An intake roller has to turn at about 700 rpm. Its gearmotor gives 1,210 rpm at a 22-tooth HTD 5M pulley with flanges, and the belt is 9 wide. Design the pulley on the roller.

It sits on the end of the roller's aluminium core, on a seat 33.96 in diameter and 15 long that ends at a foam sleeve. Directly under the seat the core is bored for a ball bearing of 28 outside diameter, so only 3 mm of wall is left there. Squeezing it would pinch the bearing.

A jammed ball can load the roller with 10 N m. The robot runs indoors on carpet, in short matches. Just one pulley is made a year.

1,210 / 700 × 22 gives 38 teeth, and so an outside diameter of 59.3. For a single pulley I mill it from 6061-T6 plate. Each groove is rough-drilled and then milled to the HTD 5M profile.

A press fit would close the thin core onto its bearing. The bore is therefore a plain 34, which leaves 0.04 for adhesive. At 10 N m the bond carries 588 N over π × 34 × 12, about 0.46 MPa, which is light work for a structural adhesive.

The face is 12 wide, 1.5 more than the belt on each side, and fits on the 15 seat. The motor's pulley already has flanges to guide the belt, so this one has none and stays a flat disc. Between the groove roots and the bore about 10 mm of metal remains.

The part in build123d (millimetres):

```python
"""Roller pulley."""

import math
from build123d import *

PITCH = 5
BELT_PLD = 0.57
GROOVE_DEPTH, GROOVE_R, GROOVE_FLARE, GROOVE_TIP_R, PULLEY_T = 2.16, 1.56, 6, 0.48, 12  # HTD 5M groove
GROOVE_SUNK = GROOVE_DEPTH - GROOVE_R
CORE_SEAT = 34
ROLLER_TEETH = 38


def polar(radius, angle, centre=(0, 0)):
    return centre[0] + radius * math.cos(math.radians(angle)), centre[1] + radius * math.sin(math.radians(angle))


def pitch_radius(teeth):
    return teeth * PITCH / (2 * math.pi)


def rounded_path(corners, close):
    """Lines and arcs through corners (x, y) or (x, y, radius)."""
    points, stops = [Vector(c[0], c[1]) for c in corners], []
    for k, (point, corner) in enumerate(zip(points, corners)):
        if len(corner) < 3:
            stops.append([point])
            continue
        back, on = (points[k - 1] - point).normalized(), (points[(k + 1) % len(points)] - point).normalized()
        half = math.acos(back.dot(on)) / 2
        leg = corner[2] / math.tan(half)
        stops.append([point + back * leg, point + (back + on).normalized() * (corner[2] / math.sin(half) - corner[2]), point + on * leg])
    edges = [Edge.make_three_point_arc(*stop) for stop in stops if len(stop) == 3]
    return edges + [Edge.make_line(a[-1], b[0]) for a, b in zip(stops, stops[1:] + stops[:close]) if (a[-1] - b[0]).length > 1e-6]


def outline(*corners, mode=Mode.ADD):
    """In a sketch: a polygon whose corners may have a radius."""
    add(Face(Wire(rounded_path(corners, True))), mode=mode)


def holes(diameter, centres):
    """In a sketch: round holes."""
    with Locations(*centres):
        Circle(diameter / 2, mode=Mode.SUBTRACT)


def groove_corners(teeth, k):
    """Groove k of an HTD 5M pulley: a tip, the point where its flanks would meet, and the other tip."""
    rim, flare, angle = pitch_radius(teeth) - BELT_PLD, math.radians(GROOVE_FLARE), (k + 0.5) * 360 / teeth
    root = GROOVE_SUNK + GROOVE_R / math.sin(flare)
    half = math.degrees(math.asin(root * math.tan(flare) / rim))
    return [(*polar(rim, angle - half), GROOVE_TIP_R), (*polar(rim - root, angle), GROOVE_R), (*polar(rim, angle + half), GROOVE_TIP_R)]


def toothed_disc(teeth):
    """In a sketch: a pulley's rim with HTD 5M grooves."""
    outline(*[corner for k in range(teeth) for corner in groove_corners(teeth, k)])


with BuildPart() as pulley:
    with BuildSketch():
        toothed_disc(ROLLER_TEETH)
        holes(CORE_SEAT, [(0, 0)])
    extrude(amount=PULLEY_T)

result = pulley.part
```
